Behind a refrigerator's steel cross rail sit a mains door switch and an earth stud. Liquid foam will fill the space round them, and the switch must still be replaceable from the front. Design what keeps the foam out.

Take the switch's centre on the rail's rear face as datum. The opening for the switch is 30 wide and 18 high; its body and tabs reach 35 mm back, and push-on receptacles with their wires need about 20 more. The M4 earth stud is 60 mm to the left (seen from the front), at the same height. The rail's rear is flat from 20 mm below to 35 above, and free from 100 mm left to 40 right. Three wires, each 1.6 mm across, arrive from behind. Tape holds the part until the foam sets. One per refrigerator, 100,000 a year.

The part encloses mains contacts, so I use flame-retardant ABS, injection-moulded as one open tub. It measures 96 x 26 mm at the mouth and is 60 mm deep. With 2 mm walls the opening is 92 x 22 mm, which takes in both the 30 x 18 mm switch opening and the earth stud. The inside depth of 58 mm leaves 23 mm behind the switch's tabs for receptacles and bent wires.

A flange 104 x 34 mm and 2 mm thick lies flat on the rail, with 4 mm all round for the tape that seals it. Its height stays within the rail's flat band.

The three wires bundle to about 3.5 mm, so one 5 mm hole in the middle of the rear wall passes them and leaves little gap to seal. The walls taper 1 degree for the mould, and the rear edge is bevelled.

The part in FreeCAD (millimetres):

```python
"""Switch box. Keeps the foam off the door switch, its receptacles and the cross rail's earth stud.

The origin is the middle of the mouth, on the rail's rear face and 28 to the left of the switch's centre
(seen from the front); z points to the rear.
"""

import math

import FreeCAD as App
import Part
from FreeCAD import Vector

WALL = 2
DRAFT = 1
SWITCH_BOX = (96, 26, 60)


def rounded(length, width, radius, z=0):
    x, y = length / 2 - radius, width / 2 - radius
    centres = [Vector(x, y, z), Vector(-x, y, z), Vector(-x, -y, z), Vector(x, -y, z)]
    arcs = [
        Part.makeCircle(radius, centre, Vector(0, 0, 1), 90 * i, 90 * (i + 1))
        for i, centre in enumerate(centres)
    ]
    edges = []
    for i, arc in enumerate(arcs):
        edges.append(Part.makeLine(arcs[i - 1].Vertexes[-1].Point, arc.Vertexes[0].Point))
        edges.append(arc)
    return Part.Wire(edges)


def drafted(length, width, radius, height, edge):
    """The plan raised from z = 0, narrowing by the draft; its far edge is bevelled."""
    inset = height * math.tan(math.radians(DRAFT))
    near = rounded(length, width, radius)
    far = rounded(length - 2 * inset, width - 2 * inset, radius - inset, height)
    body = Part.makeLoft([near, far], True, True)
    far_edges = [e for e in body.Edges if all(v.Z > height - 0.001 for v in e.Vertexes)]
    return body.makeChamfer(edge, far_edges)


length, width, height = SWITCH_BOX

# The outside of the drafted tub with its mouth at z = 0, and its room.
outside = drafted(length, width, 5, height, 3)
room = drafted(length - 2 * WALL, width - 2 * WALL, 5 - WALL, height - WALL, 3 - WALL * 0.6)

flange = Part.Face(rounded(length + 8, width + 8, 6)).extrude(Vector(0, 0, 2))

hole = Part.makeCylinder(5 / 2, height + 1)

result = outside.fuse(flange).cut(room).cut(hole).removeSplitter()
Part.show(result)
```
